Between a welding robot's forearm cheeks, 102 mm apart, this part tilts 135° both ways and carries the tool's own drive. Datum: where tilt and roll axes cross. The tilt drive's output face is 32 mm to one side: 62 mm across, eight M4 on 46 mm, a 6 mm clocking pin, 74 N m peak. The drive's case stands in to 43 mm from the datum where it is 95 mm across, and to 35 mm where it is 74 mm across. Round that drive the far cheek has a boss, which stands in to 48 mm from the datum and reaches 59 mm from the tilt axis. On the other side, 38 mm out, a bearing carrier with a 76 mm pilot and eight M3 on 87 mm brings in a bevel gear. Its mate sits on the tool drive, which seats 70 mm ahead: 74 mm pilot, twelve M3 on 84 mm. A 22 mm torch lead with a 35 mm fitting comes in from the rear over the whole tilt and leaves forward through a tube with a 42 mm seat. The gears run in grease, which must stay off the lead. At the zero of tilt and of roll, a 6 mm gauge blade drops into a notch in the nose. 400 a year.

The lead cuts across the tilt axis, so the body has a slot open to the rear, 42.5 mm wide, which passes the 35 mm fitting. Its floor lies 25.5 mm ahead of the axis and holds the tube's seat.

A 4 mm wall parts the slot from the gear room, a 76 mm bore on the carrier's side. The other side of the slot is an 8.5 mm wall that bolts to the tilt drive. Eight M4 screws at about 4 kN hold 8 × 4,000 × 0.15 × 0.023 = 110 N m by friction, over the 74 N m peak. They are reached through eight 8 mm holes from the gear room, reamed for press-in plugs that keep the grease in.

Outside, the body is a barrel of 50 mm radius on the tilt axis with a nose of 47 mm, so it swings between the cheeks. A flat on the nose, 45 mm out, passes the far cheek's boss with 3 mm to spare. Nearer the tilt axis the body steps back to 38.5 mm and then 34 mm, which clears the two steps of the drive's case by 4.5 mm and 1 mm.

A356, sand-cast on two cores, keeps weight off the tilt drive. Two threaded ports let grease in and air out.

The model, in build123d:

```python
"""Wrist body."""

import math
from functools import cache
from typing import NamedTuple
from build123d import *

PITCH = {3: 0.5, 4: 0.7, 5: 0.8, 6: 1, 8: 1.25, 10: 1.5, 12: 1.75}
CLEARANCE = {3: 3.4, 4: 4.5, 5: 5.5, 6: 6.6, 8: 9, 10: 11, 12: 13.5}
CAP_HEAD = {3: 5.5, 4: 7, 5: 8.5, 6: 10, 8: 13, 10: 16, 12: 18}  # ISO 4762
CAP = "ISO4762"
SUNK = "ISO10642"
SUNK_HEAD = 2.24  # head diameter over thread diameter
WAYS = {"+x": (1, 0, 0), "-x": (-1, 0, 0), "+y": (0, 1, 0), "-y": (0, -1, 0), "+z": (0, 0, 1), "-z": (0, 0, -1)}


def facing(way, x=0, y=0, z=0):
    """The plane through a point that looks along an axis."""
    return Plane((x, y, z), (0, 1, 0) if way[1] == "x" else (1, 0, 0), WAYS[way])


def polar(radius, angle, centre=(0, 0)):
    return centre[0] + radius * math.cos(math.radians(angle)), centre[1] + radius * math.sin(math.radians(angle))


def spots(plane, points):
    return [plane.location * Pos(*p) for p in points]


def ring(plane, pcd, count, start=0):
    return spots(plane, [polar(pcd / 2, start + 360 * k / count) for k in range(count)])


def corners(w, h, x=0, y=0):
    return [(x + i * w / 2, y + j * h / 2) for i, j in ((1, -1), (1, 1), (-1, 1), (-1, -1))]


def turned_by(plane, angle):
    return Plane(plane.location * Rot(0, 0, angle))


def oblong(x0, x1, y0, y1, radius):
    """An outline is a list of circles (x, y, radius), anticlockwise, joined by tangents; a negative radius is hollow."""
    return [(x, y, radius) for x, y in corners(x1 - x0 - 2 * radius, y1 - y0 - 2 * radius, (x0 + x1) / 2, (y0 + y1) / 2)]


class Holes(NamedTuple):
    """Like holes. Each place lies in a mouth and looks out of the metal."""
    places: list
    d: float
    depth: float
    pitch: float = 0  # tapped
    reamed: bool = False
    bore: tuple = ()  # counterbore: diameter, depth
    sink: float = 0  # countersink of 90 degrees

    @property
    def drill(self):
        return round(round((self.d - self.pitch) / 0.05) * 0.05, 2)

    @property
    def drill_depth(self):
        return self.depth + 2 * self.pitch


class Screws(NamedTuple):
    """Like screws. Each place lies in the joint face and looks toward the head; grip is what they clamp."""
    places: list
    d: int
    grip: float
    length: int
    kind: str = CAP

    def heads(self):
        return [p * Pos(0, 0, self.grip) for p in self.places]

    def taps(self, depth=None):
        return Holes(self.places, self.d, depth or math.ceil(self.length - self.grip + 1.5 * PITCH[self.d]), PITCH[self.d])

    def holes(self, sunk=0):
        """Clearance holes; sunk is the depth of a counterbore."""
        return Holes([p * Pos(0, 0, sunk) for p in self.heads()], CLEARANCE[self.d], self.grip + sunk, bore=(CAP_HEAD[self.d] + 0.5, sunk) if sunk else (), sink=SUNK_HEAD * self.d * (self.kind == SUNK))

    def seen_from(self, plane):
        return self._replace(places=[plane.location.inverse() * p for p in self.places])

    def points(self, plane):
        return [(p.position.X, p.position.Y) for p in self.seen_from(plane).places]


class Bore(NamedTuple):
    """A machined bore below a plane, with its lead-in."""
    plane: Plane
    d: float
    depth: float
    lead: float = 0.5

    @property
    def floor(self):
        return self.plane.offset(-self.depth)


class Flat(NamedTuple):
    """A machined face: what stands on the plane within the outline is cut away, up to height."""
    plane: Plane
    outline: list
    height: float = 8


class Reducer(NamedTuple):
    """Cycloidal or strain-wave unit with its own output bearing. The flange seats on z = 0, the output looks up."""
    od: int
    flange: int
    case_ring: tuple  # bolt circle, count, thread
    body: int
    depth: float
    nose: int
    out_z: int
    out_d: int
    out_ring: tuple
    shaft: int
    bore: int
    end_d: int
    end_z: float
    end_ring: tuple = ()  # none: the input has a key or flats


STOCK = 3  # on cast faces that are machined
DRAFT = 1.5
ZERO_BLADE = 6


def notch(plane, radius, height, width=ZERO_BLADE, length=10):
    """A zero mark: a slot along the plane's x, from radius outward."""
    return Flat(plane, [(radius + width / 2 + x, 0, width / 2) for x in (0, length)], height)


J5_UNIT = Reducer(95, 8, (84, 12, 3), 74, 25.5, 74, 19, 62, (46, 8, 4), 26, 21, 34, 31.5, (27.5, 6, 3))
J6_UNIT = Reducer(93, 8, (84, 12, 3), 74, 16.5, 74, 16, 66, (58, 8, 4), 46, 41, 46, 32)
SPIGOT = 2
DOWEL = (6, 16)
PLUG_D = 10
PLUG_PITCH = 1


def dowel_place(unit, output):
    """Between two of the output's screws; x points away from the axis."""
    return output.location * Rot(0, 0, 180 / unit.out_ring[1]) * Pos(unit.out_ring[0] / 2, 0, 0)


def dowel_hole(unit, output):
    return Holes([dowel_place(unit, output) * Rot(180, 0, 0)], DOWEL[0], DOWEL[1] / 2, reamed=True)


def grease_ports(places, depth):
    return Holes(places, PLUG_D, depth, PLUG_PITCH)


def case_screws(unit, seat, length, start=0):
    return Screws(ring(seat, *unit.case_ring[:2], start), unit.case_ring[2], unit.flange, length)


FORK_HALF = 51
J5_SEAT = facing("-y", y=FORK_HALF)
WRIST_R, WRIST_NOSE_R, WRIST_NEAR, WRIST_FRONT = 50, 47, -38, 70
SLOT_FLOOR, SLOT_NEAR, SLOT_FAR = 25.5, -19, 23.5
WRIST_SLOT = Flat(facing("-x", SLOT_FLOOR), oblong(SLOT_NEAR, SLOT_FAR, -60, 60, 10), SLOT_FLOOR + WRIST_R + 1)
WRIST_TUBE_SEAT = (42, 4)
J5_OUTPUT = turned_by(J5_SEAT.offset(J5_UNIT.out_z), 22.5)
J5_OUTPUT_SCREWS = Screws(ring(J5_OUTPUT, *J5_UNIT.out_ring[:2]), 4, J5_OUTPUT.origin.Y - SLOT_FAR, 16)
WRIST_DOWEL_HOLE = dowel_hole(J5_UNIT, J5_OUTPUT)._replace(depth=J5_OUTPUT_SCREWS.grip)  # through: the dowel goes in from the slot
WRIST_FAR_RELIEF = Flat(facing("+y", y=38.5), oblong(-60, 50, -60, 60, 10), 12)
WRIST_NOSE_RELIEF = Flat(facing("+y", y=WRIST_NOSE_R - 2), oblong(36, 62, -26, 26, 10), 4)  # passes the far cheek's boss
WRIST_ZERO = notch(WRIST_NOSE_RELIEF.plane, 56, 4, length=12)  # J5 and J6
WRIST_FAR_FACE = Flat(facing("+y", y=J5_OUTPUT.origin.Y + SPIGOT), oblong(-60, 38.5, -60, 60, 10))
WRIST_SPIGOT = Bore(WRIST_FAR_FACE.plane, J5_UNIT.out_d, SPIGOT)
WRIST_NEAR_FACE = Flat(facing("-y", y=WRIST_NEAR), [(0, 0, WRIST_R + 1)], 12)
CHAMBER_FLOOR = 23  # from the wrist centre
WRIST_CHAMBER = Bore(WRIST_NEAR_FACE.plane, 76, -WRIST_NEAR - CHAMBER_FLOOR)
CUP_PLUG = (8, 3, 0.8)  # DIN 443: closes the way to a J5 output screw; diameter, height, wall
WRIST_ACCESS = Holes([p * Pos(0, 0, J5_OUTPUT.origin.Y + CHAMBER_FLOOR) for p in J5_OUTPUT_SCREWS.places], CUP_PLUG[0], CHAMBER_FLOOR + SLOT_NEAR, reamed=True)
WRIST_FRONT_FACE = Flat(facing("+x", WRIST_FRONT), [(0, 0, WRIST_NOSE_R + 3)])
WRIST_PILOT = Bore(WRIST_FRONT_FACE.plane, J6_UNIT.body, J6_UNIT.depth + 0.5)
WRIST_THROAT = Bore(WRIST_PILOT.floor, 61, WRIST_PILOT.floor.origin.X - SLOT_FLOOR - WRIST_TUBE_SEAT[1], 0)
WRIST_TUBE_PORT = Bore(WRIST_THROAT.floor, *WRIST_TUBE_SEAT)
WRIST_PORTS = [grease_ports([facing("-x", -WRIST_R, -30.5).location], 14), grease_ports([facing("+z", 42, 0, WRIST_NOSE_R).location], 19)]  # fill, vent
J6_SEAT = turned_by(WRIST_FRONT_FACE.plane, 180 / J6_UNIT.case_ring[1])
J6_CASE_SCREWS = case_screws(J6_UNIT, J6_SEAT, 14)
TRUNNION_SCREWS = Screws(ring(WRIST_NEAR_FACE.plane, 87, 8, 22.5), 3, 13, 20)


def segments(outline, inset=0):
    """An outline as (start, middle, end) for arcs and (start, None, end) for lines."""
    circles = [(x, y, r - inset) for x, y, r in outline]
    pairs = list(zip(circles, circles[1:] + circles[:1]))
    normals = [math.degrees(math.atan2(b[1] - a[1], b[0] - a[0]) - math.acos((a[2] - b[2]) / math.dist(a[:2], b[:2]))) for a, b in pairs]
    out = []
    for (a, b), before, after in zip(pairs, normals[-1:] + normals, normals):
        sweep = (after - before) % 360 if a[2] > 0 else -((before - after) % 360)
        if a[2]:
            out.append((polar(a[2], before, a), polar(a[2], before + sweep / 2, a), polar(a[2], after, a)))
        out.append((polar(a[2], after, a), None, polar(b[2], after, b)))
    return out


def shape(outline, inset=0, plane=Plane.XY):
    """The face inside an outline."""
    if len(outline) == 1:
        x, y, r = outline[0]
        return plane * Face(Wire.make_circle(r - inset, Plane((x, y, 0))))
    return plane * Face(Wire([Edge.make_three_point_arc(a, m, b) if m else Edge.make_line(a, b) for a, m, b in segments(outline, inset)]))


def drafted(outline, levels, widest=0, draft=DRAFT, inset=0, plane=Plane.ZX):
    """A body between levels that narrows both ways from the widest one. By default the levels are y and the outline is (x, z)."""
    if plane == Plane.ZX:
        plane, levels, widest = Plane.XZ, [-y for y in levels], -widest
    levels = sorted({*levels, *([widest] if min(levels) < widest < max(levels) else [])})
    return Solid.make_loft([shape(outline, inset + abs(h - widest) * math.tan(math.radians(draft)), plane.offset(h)).outer_wire() for h in levels], ruled=True)


def turned(profile, plane=Plane.XY, radius=0):
    """A body of revolution about a plane's normal, from (radius, height) corners; radius rounds the blunt ones."""
    with BuildPart() as body:
        with BuildSketch(Plane.XZ) as half:
            Polygon(*profile, align=None)
            if radius:
                blunt = [b for a, b, c in zip(profile, profile[1:], profile[2:]) if min(math.dist(a, b), math.dist(b, c)) > radius and b[0]]
                fillet(half.vertices().filter_by(lambda v: any(math.dist((v.X, v.Y), p) < 0.01 for p in blunt)), radius)
        revolve(axis=Axis.Z)
    return body.part.solid().transform_shape(plane.reverse_transform)


def cutters(feature):
    """The room that a machined feature takes out of the metal."""
    if isinstance(feature, Flat):
        return [Solid.extrude(shape(feature.outline, 0, feature.plane), feature.plane.z_dir * feature.height)]
    r = feature.d / 2
    if isinstance(feature, Bore):
        mouth = [(r + feature.lead, 0), (r, -feature.lead)] if feature.lead else [(r, 0)]
        return [turned([(0, 0), *mouth, (r, -feature.depth), (0, -feature.depth)], feature.plane)]
    mouth = [(r, 0)]
    if feature.bore:
        mouth = [(feature.bore[0] / 2, 0), (feature.bore[0] / 2, -feature.bore[1]), (r, -feature.bore[1])]
    if feature.sink:
        mouth = [(feature.sink / 2, 0), (r, r - feature.sink / 2)]
    pilot = [(feature.drill / 2, -feature.depth), (feature.drill / 2, -feature.drill_depth)] if feature.pitch else []
    tool = turned([(0, 0), *mouth, (r, -feature.depth), *pilot, (0, -feature.drill_depth)])
    return [place * tool for place in feature.places]


def machine(*features):
    """Cuts faces, bores and holes out of the part that is being built."""
    add([tool for feature in features for tool in cutters(feature)], mode=Mode.SUBTRACT)


@cache
def wrist_pattern():
    """A barrel on J5 and a nose on J6, parted at y = 0."""
    front = WRIST_FRONT + STOCK
    with BuildPart() as wrist:
        add(drafted([(0, 0, WRIST_R)], (WRIST_NEAR - STOCK, WRIST_FAR_FACE.plane.origin.Y + STOCK), draft=2))
        add(turned([(0, 0), (34, 0), (WRIST_NOSE_R, 38), (WRIST_NOSE_R, front), (38, front + 2), (0, front + 2)], facing("+x"), 6))
        add(turned([(0, 12), (28, 12), (24, STOCK - WRIST_CHAMBER.depth), (0, STOCK - WRIST_CHAMBER.depth)], WRIST_CHAMBER.plane), mode=Mode.SUBTRACT)
    return wrist.part


@cache
def wrist_cores():
    """The nose's bore; the slot."""
    pilot, throat = (b.d / 2 - STOCK for b in (WRIST_PILOT, WRIST_THROAT))
    floor, seat = (b.floor.origin.X + STOCK for b in (WRIST_THROAT, WRIST_PILOT))
    with BuildPart() as nose:
        add(turned([(0, floor), (throat - 4, floor), (throat, seat), (pilot, seat), (pilot, 100), (0, 107)], facing("+x")))
    with BuildPart() as slot:
        add(drafted(oblong(-72, SLOT_FLOOR - STOCK, -64, 64, 6), (SLOT_NEAR + STOCK, SLOT_FAR - STOCK)))
    return nose.part, slot.part


with BuildPart() as wrist:
    add(wrist_pattern())
    for core in wrist_cores():
        add(core, mode=Mode.SUBTRACT)
    machine(WRIST_NOSE_RELIEF, WRIST_SLOT)
    machine(WRIST_FAR_RELIEF, WRIST_NEAR_FACE, WRIST_FRONT_FACE)
    machine(WRIST_FAR_FACE, WRIST_CHAMBER, WRIST_PILOT, WRIST_ZERO)
    machine(WRIST_SPIGOT, WRIST_THROAT)
    machine(J5_OUTPUT_SCREWS.holes(), WRIST_DOWEL_HOLE, WRIST_ACCESS, J6_CASE_SCREWS.taps(), TRUNNION_SCREWS.taps(), WRIST_TUBE_PORT, *WRIST_PORTS)

result = wrist.part
```
